- Joins a wheel to the end of a track-drive shaft. The same hub must take a chain wheel at one end and a track sprocket at the other.
- Datum: the outer face of the shaft's 6205 bearing.
- Shaft: 24.97 mm in diameter, ending at 31.5 mm. Its 8 mm wide key stands 3 mm proud.
- The hub is clamped against the bearing's inner ring, 33.6 mm across, by an end washer of 36 mm. It must touch neither the seal nor the outer ring.
- The chain wheel has a 45 mm bore and the sprocket one of 45.2 mm; each has six M8 screws on a 70 mm circle. They seat at 25 mm and are 8 or 14 mm thick. The screws reach 8 mm past the seat.
- Peak torque 70 N m, reversing.
- Splashed with mud and water. 120 a year.

Torque comes in through a key and leaves through six screws, so the hub is a keyed sleeve with a flange. It is turned from C45. Spigot, flange face and bore are cut in one chucking, so that the wheel runs true to the shaft.

The sleeve is 32 mm long, 0.5 mm longer than the shaft's end, so the washer clamps the hub and not the shaft. A nose 31 mm across and 2 mm long bears on the inner ring alone.

The flange is 90 mm across and 9 mm thick, enough for 8 mm of thread. Beyond it a 7 mm spigot, 44.96 mm across, centres either wheel and stays below the thinner one's face.

The keyway is broached right through. Its floor lies 15.8 mm from the axis and the nose's radius is 15.5, so the broach runs out freely there. At 70 N m the key carries 5,600 N.

The model, in OpenSCAD:

```openscad
// Hub. Carries the chain wheel or the track sprocket; its nose bears on the bearing's inner ring at z = 0.

$fn = 192;
eps = 0.01;

EDGE = 0.5;
HUB_L = 32;
HUB_D = 45;
HUB_NOSE = [31, 2];  // the keyway runs out through the nose
SPIGOT_L = 7;
HUB_PLAY = 0.04;
HUB_KEYWAY = 3.3;
HUB_FLANGE_D = 90;
HUB_FLANGE_T = 9;
HUB_PCD = 70;
HUB_SCREWS = 6;
SHAFT_BEARING = [25, 52, 15];  // 6205
KEY = [8, 7, 30];

module hub_body() {
    bore_r = SHAFT_BEARING[0] / 2;
    nose_r = HUB_NOSE[0] / 2;
    body_r = (HUB_D - HUB_PLAY) / 2;
    flange_r = HUB_FLANGE_D / 2;
    flange_top = HUB_L - SPIGOT_L;

    rotate_extrude()
        polygon([
            [bore_r + EDGE, 0],
            [nose_r, 0],
            [nose_r, HUB_NOSE[1]],
            [body_r, HUB_NOSE[1]],
            [body_r, flange_top - HUB_FLANGE_T],
            [flange_r, flange_top - HUB_FLANGE_T],
            [flange_r, flange_top],
            [body_r, flange_top],
            [body_r, HUB_L - EDGE],
            [body_r - EDGE, HUB_L],
            [bore_r + EDGE, HUB_L],
            [bore_r, HUB_L - EDGE],
            [bore_r, EDGE]
        ]);
}

module keyway() {
    translate([0, -KEY[0] / 2, -eps])
        cube([SHAFT_BEARING[0] / 2 + HUB_KEYWAY, KEY[0], HUB_L + 2 * eps]);
}

module screw_holes() {
    for (i = [0 : HUB_SCREWS - 1])
        rotate([0, 0, i * 360 / HUB_SCREWS])
            translate([HUB_PCD / 2, 0, -eps])
                cylinder(r = 4, h = HUB_L + 2 * eps);  // M8
}

module hub() {
    difference() {
        hub_body();
        keyway();
        screw_holes();
    }
}

hub();
```
